Users fill the water tank of a mopping robot through a hole in its top, then slide the tank into the robot. Something has to close that hole, by hand and without tools.

- Hole: 15 mm, through a wall 2 mm thick, in hard clear plastic.
- Round the hole is a recess, 24 mm across at the top and 2 mm deep.
- Nothing may stand above the tank's top face, since the tank slides in under a roof 0.8 mm higher.
- Below the wall there is open tank, 29 mm deep.
- It must hold water when the tank is carried tilted or upside down: about 30 mm of water upside down, about 200 mm when the full tank hangs by one end with the hole low, plus splashing.
- Tap water; opened daily for years.
- 200,000 a year.

Daily opening over a hard edge needs a part that stretches and comes back, so the plug is pressed from silicone. Its bead simply strips out of the mould.

The neck is 15.6 mm across in a 15 mm hole, so it seals all round by 0.3 mm of squeeze on each side. In silicone with a modulus of about 2 MPa, that presses the neck on the hole with roughly 2 x 0.3/7.8 x 2.2/7.8 = 0.02 MPa, or 0.2 bar; 200 mm of water brings 0.02 bar. Below the wall a bead swells to 16 mm and snaps under the edge; from there the plug tapers to 14 mm, which leads it in. The inside is hollow, leaving a wall of about 2.2 mm that can fold inward as the bead passes. A solid plug would be much stiffer to push.

The flange is 23 mm across and 1.8 mm thick. It lies 0.2 mm below the tank's top, so it can't catch on the roof. The price is that there is no pull tab: a fingernail has to get under the flange's edge, which needs a trial with users. Round a full disc the gap would be only 0.5 mm wide at the top, with no edge to hook under, since the flange lies flat on the recess's floor. So the flange has a flat across one side, 9.5 mm from the centre, which widens the gap there to 2.5 mm for the nail, and under that flat a notch 0.8 mm high and 1.2 mm deep to lift by. The neck, which seals, stays whole.

CAD program (build123d, mm):

```python
"""Fill plug. Its bead snaps under the tank's wall.."""

from build123d import *

def outline(points):
    """A polygon; a third number rounds that corner."""
    with BuildSketch() as sketch:
        with BuildLine():
            Polyline(*(p[:2] for p in points), close=True)
        make_face()
        for x, y, radius in (p for p in points if len(p) > 2):
            fillet(sketch.vertices().sort_by_distance((x, y, 0))[0], radius)
    return sketch.sketch


def turned(profile, at=(0, 0)):
    """A profile of (radius, height) revolved about an upright axis."""
    return Pos(*at) * Solid.revolve(Plane.XZ * outline(profile).face(), 360, Axis.Z)


with BuildPart() as plug:
    add(turned([(0, 0), (5.6, 0), (5.8, -4.5), (7, -4.5), (8, -2.9), (7.8, -2.2), (7.8, 0), (11.5, 0), (11.5, 1.8, 0.6), (0, 1.8)]))
    # A flat that lets a fingernail in beside the flange, and a notch under it to lift by
    for x, top in ((9.5, 3), (8.3, 0.8)):
        with Locations((x, 0, top)):
            Box(4, 24, 4, align=(Align.MIN, Align.CENTER, Align.MAX), mode=Mode.SUBTRACT)

result = plug.part
```
